- Springs two latch pins into the left side holes of a 2.5 inch drive, and stops the drive from shifting left by 2.0 mm or more.
- Datum: the drive's nominal left side, connector end and base. The side varies by ±0.25; drives are 7 to 15 high and enter from below.
- Pins: 3 up, 14 and 90.6 ahead; round tails of 1.55, mounting faces 1.85 left. Feet under this part's lower edge, 2.03 below the tails' axes, keep them from turning. They must retreat 4 mm; both together may ask 20 N of a finger.
- Rod, 3 mm, front to rear: 10.95 left, 15.6 up.
- Steel side wall, 30.95 left, with a notch 39.35 to 65.25 ahead, open below, top 4.65 up. Outside it a liner, 31.75 left, has an inward lip 0.3 below the base.
- Release plate, underside 4.6 up when at rest on this part. Two windows, 7.5 long, centred 19.7 and 84.9 ahead; their right edges, 10.75 left, move 3.6 left.
- 200,000 a year.

The pins must spring while the part between them stands firm, so I make one leaf with a fixed middle and two arms. It is hard 301 strip, 0.5 thick, from a progressive die with the arms along the grain.

Each arm is 28 mm from root to pin. A U slot softens it to an estimated 1.3 N/mm. Pushed back 4 mm at its pin, it gives 5.2 N; the 5.2 mm of strip above the slot sees 5.2 × 25.6 / 0.22 = 610 MPa, which hard 301 takes.

The middle turns through a 3 mm radius into a floor that props against the liner above its lip. The leaf leans 5 degrees: a thick drive's corner can swing past its foot, yet a 7 mm drive can shift only 1.5. Two ears hang on the rod, with tails in the wall's notch, and carry the release plate. Hooks 4 mm wide, 5 mm inboard of the pins, stand in its windows.

CAD program (CadQuery, mm):

```python
"""Retainer. x runs right, y rearward and z up; the brief's datum lies at x = -19.05, y = 149.5, z = 0.9."""

from math import cos, radians, sin, tan
import cadquery as cq

HALF, BASE, END = 101.6 / 2, 0.9, 149.5
PIN_Y = (END - 90.6, END - 14)
PIN_Z = BASE + 3
TAIL_HOLE = 1.6
LINER_T = 0.6
REAR = 144.2
CHANNEL_Z = 23.5
RET_T, RET_R, RET_X, RET_Y, RET_Z, LEAN = 0.5, 3, -20.9, (53, REAR - 1), (1.9, 13), 5
TONGUE_Y, TONGUE_Z, TONGUE_L, TONGUE_W, TONGUE_SLOT = (84.5, 113.5), 5.5, 12.2, 3, 0.8
ARM_L, FLOOR_Z, RELIEF, EAR_X, EAR_R = 28, LINER_T + 0.1, 0.7, (-35, -25.5), 2
FLOOR_X = 0.25 - HALF  # the floor's edge seats in the bend of the left liner's lip
ROOT_Y = PIN_Y[0] + ARM_L, PIN_Y[1] - ARM_L
EARS_Y = ROOT_Y[0] - EAR_R - RET_T, ROOT_Y[1] + EAR_R + RET_T
PULL_Y, PULL_W, PULL_X, PULL_Z = (PIN_Y[0] + 5, PIN_Y[1] - 5), 4, -30, 8.5  # the arms' hooks
ROD_X, ROD_Z, ROD_D = -30, 16.5, 3
PADDLE_Z = 5.5
LEANING = cq.Plane(
    origin=(RET_X, 0, PIN_Z), xDir=(0, 1, 0), normal=(cos(radians(LEAN)), 0, -sin(radians(LEAN)))
)  # the retainer's face, about a pin's axis


def at_y(y):
    """Seen from the front; it extrudes toward the front."""
    return cq.Workplane("XZ", origin=(0, y, 0))


def about(middle, size):
    return middle - size / 2, middle + size / 2


def outline(*corners):
    """A sketch through the corners (x, y) or (x, y, radius)."""
    points = [c[:2] for c in corners]
    sketch = cq.Sketch().polygon([*points, points[0]])
    for x, y, r in (c for c in corners if len(c) == 3):
        sketch = sketch.reset().vertices(cq.selectors.NearestToPointSelector((x, y, 0))).fillet(r)
    return sketch.reset()


def rect(x0, x1, y0, y1, r):
    """A rounded rectangle between its limits."""
    return outline((x0, y0, r), (x1, y0, r), (x1, y1, r), (x0, y1, r))


def bent(points, t, r):
    """The section of a strip t thick along a middle line, with bends of inside radius r."""
    points = [cq.Vector(*p) for p in points]
    normals = [cq.Vector(a.y - b.y, b.x - a.x, 0).normalized() for a, b in zip(points, points[1:])]
    left, right = [], []
    for p, n, m in zip(points, normals[:1] + normals, normals + normals[-1:]):
        miter = (n + m) * (t / 2 / (1 + n.dot(m)))
        for side, way in ((left, 1), (right, -1)):
            q = p + miter * way
            if n is m:  # an end of the strip
                side.append((q.x, q.y))
            else:
                side.append((q.x, q.y, r if n.cross(m).z * way > 0 else r + t))
    return outline(*left, *reversed(right))


t, h, floor = RET_T, RET_T / 2, FLOOR_Z + RET_T / 2
down = [(RET_X - h / cos(radians(LEAN)) + (z - PIN_Z) * tan(radians(LEAN)), z) for z in (PIN_Z + 1, floor)]

# The leaf, with holes for the pins and two U slots that soften its arms to 1.3 N/mm each
leaf = cq.Workplane(LEANING).placeSketch(rect(*RET_Y, RET_Z[0] - PIN_Z, RET_Z[1] - PIN_Z, 0.5)).extrude(-t)
leaf = leaf.cut(cq.Workplane(LEANING).pushPoints([(y, 0) for y in PIN_Y]).circle(TAIL_HOLE / 2).extrude(-t))
for root, way in zip(TONGUE_Y, (-1, 1)):
    slot, tongue = [
        cq.Workplane(LEANING)
        .placeSketch(outline((root, z - r), (tip, z - r, r - 0.1), (tip, z + r, r - 0.1), (root, z + r)))
        .extrude(-t)
        for tip, r, z in [
            (root + way * (TONGUE_L + more), TONGUE_W / 2 + more, TONGUE_Z - PIN_Z) for more in (TONGUE_SLOT, 0)
        ]
    ]
    leaf = leaf.cut(slot).union(tongue)
for y0, y1 in (ROOT_Y, *[about(y, PULL_W) for y in PULL_Y]):
    relief = rect(y0 - RELIEF, y1 + RELIEF, -PIN_Z, 0.6, 0.3)
    leaf = leaf.cut(cq.Workplane(LEANING).placeSketch(relief).extrude(-t))

# Its middle turns into a floor that props it against the left liner, and each arm has a hook for the release plate
retainer = leaf.union(
    at_y(ROOT_Y[1]).placeSketch(bent([*down, (FLOOR_X, floor)], t, RET_R)).extrude(ROOT_Y[1] - ROOT_Y[0])
)
for y in PULL_Y:
    hook = (
        at_y(y)
        .placeSketch(bent([*down, (PULL_X - h, floor), (PULL_X - h, PULL_Z)], t, RET_R))
        .extrude(PULL_W / 2, both=True)
        .faces(">Z")
        .edges("|X")
        .fillet(1)
    )
    retainer = retainer.union(hook)

# Two ears hang it on the rod; their tails lie in the side wall's notch, and the release plate rests on them
(x0, x1), top, heel = EAR_X, ROD_Z + 3, FLOOR_Z + t + EAR_R
tail = [(0.1 - HALF, PADDLE_Z), (FLOOR_X, heel), (FLOOR_X, 0)]
profile = (
    outline((x1, 0), (x1, top, 3), (x0, top, 3), (x0, PADDLE_Z, 1), *tail)
    .push([(ROD_X, ROD_Z)])
    .circle(ROD_D / 2 + 0.05, mode="s")
    .reset()
)
ears = (
    cq.Workplane("YZ", origin=(-HALF, 0, 0))
    .placeSketch(
        bent(
            [
                (EARS_Y[0] + h, CHANNEL_Z),
                (EARS_Y[0] + h, floor),
                (EARS_Y[1] - h, floor),
                (EARS_Y[1] - h, CHANNEL_Z),
            ],
            t,
            EAR_R,
        )
    )
    .extrude(HALF)
    .intersect(at_y(END).placeSketch(profile).extrude(END))
)

result = retainer.union(ears)
```
